Cold R404A vapour has to get from the cooling coil inside an insulated tank, whose end comes out on top, to an accumulator near the cabinet floor. Design the pipe for it, for 30 bar.

Datum is the floor of the coil's socket. The accumulator's socket floor is 32 mm left, 33 mm back and 251.5 mm down. Both are copper brazing sockets, 8.1 mm in bore, 10 mm deep, opening upward. The pipe will be wrapped in 6 mm of foam against condensation.

Obstacles, from the same datum:
- The tank's insulation has its top 3 mm down, its front face 48 mm forward and its left face 36 mm left.
- The deck under the tank ends 196 mm down.
- The cabinet's left side is 50 mm left and its top 91 mm up.
- A shelf, 33 mm down, has its left edge 21 mm left and its rear edge 53 mm forward.

Quantity is 1,000 a year.

With its foam the pipe is 20 mm thick, and only 14 mm is free between the tank's insulation and the cabinet side. So it cannot go down beside the tank. It goes over the front edge and down the front left corner instead, where the shelf's edge and the cabinet side are 29 mm apart.

It is 8 × 1 mm copper tube, CNC bent, with four right-angle bends: up 38 mm, forward and left, down 254 mm, back 93 mm below deck level, and down into the accumulator. The wrapped pipe clears the tank's insulation by 2 mm and the shelf by 1 mm.

All bends have 19 mm radius, a little over two diameters. Beyond the sockets, 9 mm stays straight at the top and 6.5 mm at the bottom, so the ends enter squarely for brazing. At 30 bar the hoop stress is 3 × 6 / (2 × 1) = 9 MPa.

The model, in OpenSCAD:

```openscad
// Suction line.
// The origin is the middle of the cabinet's front edge, on the bench; x runs right, y back and z up.
// The floor of the coil's socket is at [-59, 153, 388].

$fn = 96;

FLOOR = 20;
SHEET = 1.5;
BASE_TOP = FLOOR + SHEET;
FOAM = 15;
COIL_D = 8;
COIL_R = 59;
LEG_Y = 153;
LEG_TOP = 386;
LINE_WALL = 1;
SUCTION_BEND = 19;
JOINT_STOP = 2;
ACCUMULATOR = [40, 100];  // 0.1 L, as much as the flooded coil holds
ACCUMULATOR_AT = [-80, 186, BASE_TOP + FOAM];
ACCUMULATOR_PORTS = [for (x = [-11, 11]) [x, 0, ACCUMULATOR[1]]];
SUCTION_Y = 93;
SUCTION_Z = 172;
eps = 0.01;

function unit(v) = v / norm(v);

// Round rod from a point along a direction.
module rod(from, dir, length, r) {
    translate(from)
        rotate([0, acos(dir.z), atan2(dir.y, dir.x)])
            cylinder(h = length, r = r);
}

// Quarter bend at a corner, from direction a into direction b.
module bend(radius, corner, a, b, r) {
    centre = corner + (b - a) * radius;
    n = cross(a, b);
    multmatrix([
        [-b.x, a.x, n.x, centre.x],
        [-b.y, a.y, n.y, centre.y],
        [-b.z, a.z, n.z, centre.z],
        [0, 0, 0, 1]
    ])
        rotate_extrude(angle = 90)
            translate([radius, 0])
                circle(r);
}

// Straight runs through the points, with a right-angled bend at each corner.
// The two ends reach past the first and last points by over.
module bent(radius, points, r, over = 0) {
    last = len(points) - 1;
    for (i = [0 : last - 1]) {
        v = points[i + 1] - points[i];
        dir = unit(v);
        head = i == 0 ? -over : radius - eps;
        tail = i == last - 1 ? -over : radius - eps;
        rod(points[i] + dir * head, dir, norm(v) - head - tail, r);
    }
    for (i = [1 : last - 1])
        bend(radius, points[i],
             unit(points[i] - points[i - 1]),
             unit(points[i + 1] - points[i]), r);
}

function suction_path(start = LEG_TOP + JOINT_STOP) =
    let (end = ACCUMULATOR_AT + ACCUMULATOR_PORTS[0], crest = LEG_TOP + 40) [
        [-COIL_R, LEG_Y, start],
        [-COIL_R, LEG_Y, crest],
        [end.x, SUCTION_Y, crest],
        [end.x, SUCTION_Y, SUCTION_Z],
        [end.x, end.y, SUCTION_Z],
        end
    ];

path = suction_path();
d = COIL_D;
wall = LINE_WALL;

difference() {
    bent(SUCTION_BEND, path, d / 2);
    bent(SUCTION_BEND, path, d / 2 - wall, over = 1);
}
```
